This is the upper shell of a pocket quadcopter, and four folding arms turn on it. Measured from floor, centreline and mid-length (tail positive), the hinge axes stand at (±21.5, −21.5) and (±20, 24). The arm knuckles have 3.8 mm bores and tops at heights 33.5 and 11.5. The lower shell receives the hinge ends in 3.6 mm recesses, which go 0.5 mm down from heights 27.1 and 5.1. Above each knuckle, an O-ring and a keyed disc, 8 mm across with a 5.2 mm wide tail, need 2.45 mm of height and push up with as much as 40 N.

A 24 × 50 mm circuit board with holes at (±9.3, ±14) has its top at height 30. Two 8.4 mm lenses at (±18.1, −44, 30.2) look 45° outward, and a 6 mm button sits at (0, −2). At the tail a 22.6 mm wide battery slides in under a deck with its top at height 19.2, and a grille strip of 18.3 × 1.5 mm is glued into the hood at y = −35.4. It is used dry; 200,000 a year.

One visible shell has to carry hinges, board, lamps and button, so it is moulded in ABS with a general wall of 0.9 mm.

The hinge posts are part of the shell. They are 3.6 mm across at the rim and draft down to 3.45 mm at the tip, which sits in the lower shell's recess; above it they run in the 3.8 mm bores. Each is cored for a 1.7 mm screw from below. That leaves 7.1 mm² of plastic, so 40 N gives 5.6 MPa.

The front posts hang from the roofs, 0.95 mm thick, of two lugs beside the hood. The rear ones hang in hollow fairings, where a collar and four ribs carry the O-ring's seat in to the post. A keyed pocket above each knuckle stops the disc from turning.

The lamp wells look 45° to each side, so their two mould slides stand square to each other. Four bosses reach down to the board, and a collar guides the button.

The visible skin sinks over thick plastic. So the nose is flat, at y = −47.6, and 1.3 mm thick; one that bulged to −48.8 would be 2.5 mm, for its inner face has to draw downward. The lens wells stand out as barrels about 0.7 to 2 mm thick, where surrounds that flared from the lens's rim would be up to 4 mm. The screw cores run on to 1 mm below the outside; if they ended with the screws, the posts and bosses would be solid above them, 3.6 and 3.2 mm across. The gaps between the ribs round the rear posts run up to the fairings' skin, which would otherwise have about 3 mm of solid collar under it.

Sink marks can still show at the nose's corners, where up to 2.3 mm is left beside the wells, over the rear collars, whose walls are 1.6 mm and grow to about 2.5 mm where they join the fairings' sides, and on the front lugs, where about 2.5 mm is left beside the discs' tails. The core pins of the rear posts are 12.7 mm long and only 1.1 to 1.4 mm across, and those of the board's bosses 9 mm long and 1 to 1.15 mm across. They can bend if the plastic fills one side first, so they are separate inserts that can be replaced, and the gates must be placed to fill the posts and bosses evenly.

The part in CadQuery (millimetres):

```python
"""Canopy."""

import cadquery as cq
from math import cos, dist, radians, sin, tan

WALL = 0.9
STOUT_WALL = 1
DRAFT = 1.0
SLIGHT_DRAFT = 0.6  # ribs, bores and the flanks that overlap
PLAY = 0.15  # each side of a moulded running fit
GLUE_GAP = 0.06
SMALL_PILOT = 1.1
HINGE_PILOT = 1.35
POST_CORE_TOPS, BOSS_CORE_TOP = (35.9, 17.3), 39  # front and rear posts, and the board's bosses: 1 mm below the outside, which would sink over solid ones
FRONT_HINGE, FRONT_OPEN = (21.5, -21.5, 30.3), -40
REAR_HINGE, REAR_OPEN = (20, 24, 8.3), 36
HINGES = [(FRONT_HINGE, FRONT_OPEN, 1), (REAR_HINGE, REAR_OPEN, -1)]  # the last figure is the way it folds
KNUCKLE_R = 5
KNUCKLE_HALF = 3.2
LUG_FACE = KNUCKLE_HALF + PLAY  # of the upper lug; the knuckle is pressed down on the lower one
POST_D, POST_SINK = 3.6, 0.5
CAM_R = 4
CAM_TOP = 0.9
CAM_PLAY = 0.1
CAM_TAIL = 4.9
CAM_TAIL_HALF = 2.6
CAM_ANGLE = 36
CAM_GATE_ROOM, CAM_GATE_HALF = 0.6, 1.2  # groove in its pocket that clears the stub of the gate on the tail's end
DETENT_LIFT = 0.3
HINGE_RING_SQUEEZED = 1.55
HINGE_RING_SEAT = KNUCKLE_HALF + CAM_TOP + HINGE_RING_SQUEEZED
BOSS_D = 3.1
BELLY = 5
TUB_REAR = 40.6
FLOOR = BELLY + WALL
FRONT_RIM, REAR_RIM = FRONT_HINGE[2] + LUG_FACE, REAR_HINGE[2] + LUG_FACE  # the canopy's lower edges
FLANK_TOP_Y = -8
FLANK_FOOT_Y = 3.4
CANOPY_ROWS = [(10.5, -44, 42.1, 16, 7.5, 6), (20, -46, 41.8, 15.9, 7.5, 6), (23.5, -47.5, 41, 15.8, 7.5, 6), (26.5, -47.55, 39.6, 15.8, 7.5, 6),
               (30.2, -47.65, 37.8, 15.7, 7.5, 6), (34.2, -47.45, 35.2, 15.6, 7.5, 6), (36, -44.5, 32.5, 15.3, 7.5, 6), (37.3, -36, 29.5, 14.4, 7, 6),
               (39.2, -24, 24, 12.2, 6, 6), (40.5, -14, 17, 9, 5, 5), (41, -8, 11, 6.5, 4.5, 4.5)]
CANOPY_TOP, NOSE_WIDEST, NOSE_RIM, NOSE_RIM_END = CANOPY_ROWS[-1][0], 30.2, 23.4, -29.5
NOSE_INSIDE, NOSE_WALL = -46.4, 1.3
LAMP, LENS_D, LAMP_WELL, LAMP_BACK = (18.1, -44, NOSE_WIDEST), 8.4, 3.4, 4.7
LAMP_ANGLE = 45
LAMP_ROWS = [(0, [(-5.4, 0), (-4.6, 3.2), (-1.8, 5.3), (2.9, 4.9), (5.4, 2.2), (5.5, -2.8), (2, -5.3), (-3.6, -4.4)]),
             (2.2, [(-5.7, 0), (-4.8, 3.4), (-1.9, 5.6), (3, 5.2), (5.6, 2.3), (5.7, -2.9), (2.1, -5.7), (-3.9, -4.8)]),  # a barrel round the well
             (3.5, [(-7.6, 0), (-6.6, 3.4), (-2.4, 6.5), (4.2, 6), (7.2, 3.1), (7.4, -5.2), (3.6, -7.6), (-7.2, -5.8)]),
             (9, [(-11, 0), (-9.6, 4.2), (-3.2, 6.6), (4.2, 6.2), (7.4, 3.2), (7.6, -5.7), (5.8, -7.2), (-9, -6.4)]),
             (11.5, [(-9, 0), (-8, 4), (-3, 6.5), (3.6, 5.4), (6, 2.7), (7.2, -4.4), (5, -6.3), (-7, -5.8)])]  # depth, outline about the lens
LAMP_POCKET = (-3, 9.4, [(5.9, 33.2), (3.9, 35.2)])  # the room behind a lamp: inner side, depth, and outer side and top of each step
LED_D = 3  # T-1 lamp
FAIRING_ROWS = [(REAR_RIM, 25), (14.6, 24.95), (16.4, 23.3), (18.5, 20.8), (21.5, 17.8), (25.5, 15.2)]  # z, outermost x
FAIRING_BLEND, FLANK_TAB_YS, FLANK_TAB_FOOT = 2, (15.4, 17.9), 10.4
FRONT_LUG_TOP = 36.9
GRILLE_Y = -35.4
GRILLE_WIDTH = 18.4
GRILLE_THICK = 1.6
GRILLE_FOOT = 35.4
SCOOP_ROWS = [(-34.6, 11.4, 38.9), (-26, 10, 39.3), (-17, 8, 39.4)]  # y, half width, top
BUTTON_Y = -2
BUTTON_D = 6
BUTTON_COLLAR = 38
TAIL_VENT_XS, TAIL_VENT_Y = (-3, 0, 3), 24
CASE_HALF = 11.3
CASE_HEIGHT = 12.1
CASE_FOOT = FLOOR + 0.05
CASE_TOP = CASE_FOOT + CASE_HEIGHT
BAY_HALF, BAY_TOP = CASE_HALF + 0.2, CASE_TOP + 0.25
DECK_TOP = BAY_TOP + WALL
BOARD_THICK = 0.8
FLIGHT_BOARD_AT = (0, 0, 29.2)
BOARD_HOLES = [(x, y) for x in (-9.3, 9.3) for y in (-14, 14)]


def toward(angle):
    return cq.Vector(cos(radians(angle)), sin(radians(angle)), 0)


def both_sides(shape):
    return shape.mirror("YZ").add(shape)


def peg(x, y, z0, z1, d, draft=SLIGHT_DRAFT):
    """A round boss or core pin, d across at z0, that narrows toward z1."""
    height = abs(z1 - z0)
    base, way = cq.Vector(x, y, z0), cq.Vector(0, 0, z1 - z0)
    if draft:
        return cq.Workplane(obj=cq.Solid.makeCone(d / 2, d / 2 - height * tan(radians(draft)), height, base, way))
    return cq.Workplane(obj=cq.Solid.makeCylinder(d / 2, height, base, way))


def pad(corners, z0, z1, draft=SLIGHT_DRAFT):
    """A counterclockwise outline at z0 that is drawn toward z1 and narrows on its way."""
    body = cq.Workplane("XY", origin=(0, 0, z0)).polyline(corners).close().extrude(abs(z1 - z0), taper=draft)
    return body if z1 > z0 else body.mirror("XY", (0, 0, z0))


def rib(x0, x1, y0, y1, z0, z1, draft=SLIGHT_DRAFT):
    return pad([(x0, y0), (x1, y0), (x1, y1), (x0, y1)], z0, z1, draft)


def rounded(corners, *fillets):
    """A closed outline; each fillet is a radius and the corners that get it."""
    face = cq.Face.makeFromWires(cq.Wire.makePolygon(corners, close=True))
    for radius, chosen in fillets:
        face = face.fillet2D(radius, [v for v in face.Vertices() if min(dist((v.X, v.Y), at) for at in chosen) < 0.001])
    return face.outerWire()


def rounded_plan(z, half, y0, y1, r0, r1):
    """A rectangle about x = 0 with one corner radius at y0 and another at y1."""
    corners = [(-half, y0), (half, y0), (half, y1), (-half, y1)]
    return rounded(corners, (r0, corners[:2]), (r1, corners[2:])).moved(cq.Location(cq.Vector(0, 0, z)))


def loft(sections, ruled=False):
    return cq.Workplane(obj=cq.Solid.makeLoft(sections, ruled))


def smoothed(rows, count):
    """Rounds the corners of a table of sections and spaces them evenly, so that a loft through them flows."""
    for _ in range(4):
        cuts = [tuple(a + (b - a) * share for a, b in zip(low, high)) for low, high in zip(rows, rows[1:]) for share in (0.25, 0.75)]
        rows = [rows[0], *cuts[1:-1], rows[-1]]
    run = [0]
    for low, high in zip(rows, rows[1:]):
        run.append(run[-1] + dist(low, high))
    even = []
    for step in range(count):
        target = run[-1] * step / count
        k = sum(at <= target for at in run) - 1
        share = (target - run[k]) / (run[k + 1] - run[k])
        even.append(tuple(a + (b - a) * share for a, b in zip(rows[k], rows[k + 1])))
    return [*even, rows[-1]]


def canopy_rows(wall):
    def inside(z, nose):
        return nose + NOSE_WALL if z > 35 else NOSE_INSIDE + (z - NOSE_RIM) * tan(radians(DRAFT))

    rows = []
    for z, nose, tail, half, r0, r1 in CANOPY_ROWS:
        down, inward = (wall, 0.35 * wall) if z > 37 else (wall * (z > 33 or z < 11), wall)
        rows.append((z - down, nose + inward / WALL * (inside(z, nose) - nose), tail - inward * (1.2 if z > 22 else 1), half - inward, r0 - inward, r1 - inward))
    return smoothed(rows, 24)


def canopy_body(wall):
    return loft([rounded_plan(z, half, nose, tail, r0, r1) for z, nose, tail, half, r0, r1 in canopy_rows(wall)])


def fairing(wall):
    """Sloping cover over the rear knuckle."""
    sections = []
    for z, x in smoothed(FAIRING_ROWS, 12):
        middle = ((x - wall + 3) / 2, REAR_HINGE[1], z - wall * (1 if z > REAR_RIM else 0.5))
        width = 2 * (KNUCKLE_R - wall) - (z - REAR_RIM) * 0.06
        sections.append(cq.Workplane("XY", origin=middle).slot2D(x - wall - 3, width).val())
    return loft(sections)


def on_fairing_root(edge):
    flank = CANOPY_ROWS[0][3]
    points = [edge.positionAt(share) for share in (0, 0.5, 1)]
    return points[1].z > REAR_RIM + 0.2 and all(abs(abs(at.x) - flank) < 0.4 and abs(at.y - REAR_HINGE[1]) < KNUCKLE_R + 0.5 for at in points)


def scoop(wall):
    """Air scoop on the hood."""
    sections = []
    for y, half, top in SCOOP_ROWS:
        half, top = half - 1.4 * wall, top - wall
        corners = [(-half - 1, top - 3), (half + 1, top - 3), (half - 1, top), (1 - half, top)]
        sections.append(rounded(corners, (1.5, corners[2:])).moved(cq.Plane.named("XZ", (0, y + wall, 0)).location))
    return loft(sections)


def lamp_plane(depth=0):
    """Faces out of the lamp on the side of +x; its x runs outward, its y up."""
    out = toward(LAMP_ANGLE - 90)
    return cq.Plane(cq.Vector(*LAMP) - out * depth, toward(LAMP_ANGLE), out)


def at_lamp(side, depth):
    return lamp_plane(depth).toWorldCoords((side, 0)).toTuple()[:2]


def lamp_pocket():
    inner, back, ((outer0, top0), (outer1, top1)) = LAMP_POCKET
    front = LAMP_BACK + 0.1

    def step(outer, top):
        return pad([at_lamp(*corner) for corner in ((inner, front), (outer, front), (outer, back), (inner, back))], 21, top)

    return step(outer0, top0).union(step(outer1, top1))


CANOPY_RIM = [(-60, NOSE_RIM), (NOSE_RIM_END - 0.3, NOSE_RIM), (NOSE_RIM_END, FRONT_RIM), (FLANK_TOP_Y, FRONT_RIM), (FLANK_FOOT_Y, REAR_RIM), (60, REAR_RIM)]


def hinge_post(hinge, root):
    """The post on which an arm turns; it starts so far above the canopy's rim."""
    x, y, z = hinge
    return peg(x, y, z + LUG_FACE + root, z - KNUCKLE_HALF - POST_SINK, POST_D + 2 * root * tan(radians(SLIGHT_DRAFT)))


def cam_pocket(hinge, opened, way):
    """Holds a detent's O-ring and cam, and keys the cam's tail."""
    x, y, z = hinge
    rim, half = z + LUG_FACE, CAM_TAIL_HALF + CAM_PLAY
    return (
        peg(0, 0, rim - 1, z + HINGE_RING_SEAT, 2 * (CAM_R + CAM_PLAY), 0)
        .union(rib(-CAM_TAIL - CAM_PLAY, 0, -half, half, rim - 1, z + HINGE_RING_SEAT, 0))
        .union(rib(-CAM_TAIL - CAM_GATE_ROOM, 0, -CAM_GATE_HALF, CAM_GATE_HALF, rim - 1, rim + CAM_TOP + DETENT_LIFT, 0))
        .rotate((0, 0, 0), (0, 0, 1), opened + way * CAM_ANGLE)
        .translate((x, y, 0))
    )


def ring_collar():
    """Hangs in the fairing, round the rear post: the O-ring's seat, which four ribs carry in to the post, and two cheeks for the cam's tail."""
    x, y, z = REAR_HINGE
    seat, half = z + HINGE_RING_SEAT, CAM_TAIL_HALF + CAM_PLAY
    collar = peg(x, y, seat + 12, seat, 2 * CAM_R + 0.8)
    for y0, y1 in ((half - 0.15, CAM_R + 0.5), (-CAM_R - 0.5, 0.15 - half)):
        collar = collar.union(rib(x - CAM_TAIL + 0.1, x, y + y0, y + y1, seat + 12, REAR_RIM - 1))
    collar = collar.cut(peg(x, y, seat, seat + 7, POST_D + 2))
    for dx, dy in ((CAM_R, STOUT_WALL / 2), (STOUT_WALL / 2, CAM_R)):
        collar = collar.union(rib(x - dx, x + dx, y - dy, y + dy, seat + 7, seat))
    return collar


def battery_mouth():
    return rib(-BAY_HALF - 0.15, BAY_HALF + 0.15, TUB_REAR - 4, 50, REAR_RIM - 1, DECK_TOP)


def canopy_openings():
    """Slot of the grille and vents in the tail, formed from outside."""
    grille = rib(-GRILLE_WIDTH / 2, GRILLE_WIDTH / 2, GRILLE_Y - GRILLE_THICK / 2, GRILLE_Y + GRILLE_THICK / 2, GRILLE_FOOT, 45, 0)
    vents = (
        cq.Workplane(cq.Plane((0, TAIL_VENT_Y, 45), (1, 0, 0), (0, 0, -1)))
        .pushPoints([(x, 0) for x in TAIL_VENT_XS])
        .placeSketch(cq.Sketch().rect(1.4, 6).vertices().fillet(0.5))
        .extrude(10, taper=SLIGHT_DRAFT)
    )
    return grille.add(vents)


canopy = canopy_body(0).cut(cq.Workplane("YZ", origin=(-30, 0, 0)).polyline([*CANOPY_RIM, (60, 0), (-60, 0)]).close().extrude(60))

# fairings of the rear arms, blended into the flanks; lamp pods; lugs of the front arms
canopy = canopy.union(both_sides(fairing(0)))
canopy = canopy.edges().filter(on_fairing_root).fillet(FAIRING_BLEND)
pod = loft([rounded(outline, (1.6, outline)).moved(lamp_plane(depth).location) for depth, outline in LAMP_ROWS], ruled=True)
lug = (
    cq.Workplane("XY", origin=(FRONT_HINGE[0] - 7, FRONT_HINGE[1], FRONT_RIM))
    .slot2D(14 + 2 * KNUCKLE_R, 2 * KNUCKLE_R)
    .extrude(FRONT_LUG_TOP - FRONT_RIM, taper=SLIGHT_DRAFT)
    .faces(">Z")
    .edges()
    .fillet(1)
)
canopy = canopy.union(both_sides(pod)).union(both_sides(lug)).union(scoop(0))

lamp_wall = pad([at_lamp(-5.6, -8), at_lamp(14, -8), at_lamp(14, LAMP_BACK), at_lamp(-5.6, LAMP_BACK)], 40, 24.6)
room = canopy_body(WALL).cut(both_sides(lamp_wall))
canopy = canopy.cut(room).cut(scoop(WALL + 0.1))
canopy = canopy.cut(both_sides(fairing(WALL).cut(hinge_post(REAR_HINGE, 12)).cut(ring_collar())))
canopy = canopy.cut(both_sides(lamp_pocket()))
canopy = canopy.cut(battery_mouth())
for d, depth in ((LENS_D + GLUE_GAP, LAMP_WELL), (LED_D + 0.1, LAMP_BACK + 0.5)):
    canopy = canopy.cut(both_sides(cq.Workplane(lamp_plane(-1)).circle(d / 2).extrude(-1 - depth)))

# a tab on the rim in front of each rear knuckle
canopy = canopy.union(both_sides(rib(CANOPY_ROWS[0][3] - WALL, CANOPY_ROWS[0][3] - 0.02, *FLANK_TAB_YS, REAR_RIM + 0.1, FLANK_TAB_FOOT)))

# pockets of the detents, hinge posts, board bosses and the button's collar
for hinge in HINGES:
    canopy = canopy.cut(both_sides(cam_pocket(*hinge)))
for (x, y, z), core_top in zip((FRONT_HINGE, REAR_HINGE), POST_CORE_TOPS):
    tip = z - KNUCKLE_HALF - POST_SINK
    canopy = canopy.union(both_sides(hinge_post((x, y, z), HINGE_RING_SEAT - LUG_FACE)))
    canopy = canopy.cut(both_sides(peg(x, y, tip, core_top, HINGE_PILOT + 0.05)))
board_top = FLIGHT_BOARD_AT[2] + BOARD_THICK
for x, y in BOARD_HOLES:
    canopy = canopy.union(peg(x, y, 39.4, board_top, BOSS_D + 0.1))
    canopy = canopy.cut(peg(x, y, board_top, BOSS_CORE_TOP, SMALL_PILOT + 0.05))
canopy = canopy.union(peg(0, BUTTON_Y, CANOPY_TOP - 0.5, BUTTON_COLLAR, BUTTON_D + 2.2))
canopy = canopy.cut(peg(0, BUTTON_Y, CANOPY_TOP + 1, BUTTON_COLLAR, BUTTON_D + 2 * PLAY, 0))
canopy = canopy.cut(canopy_openings())

result = canopy
```
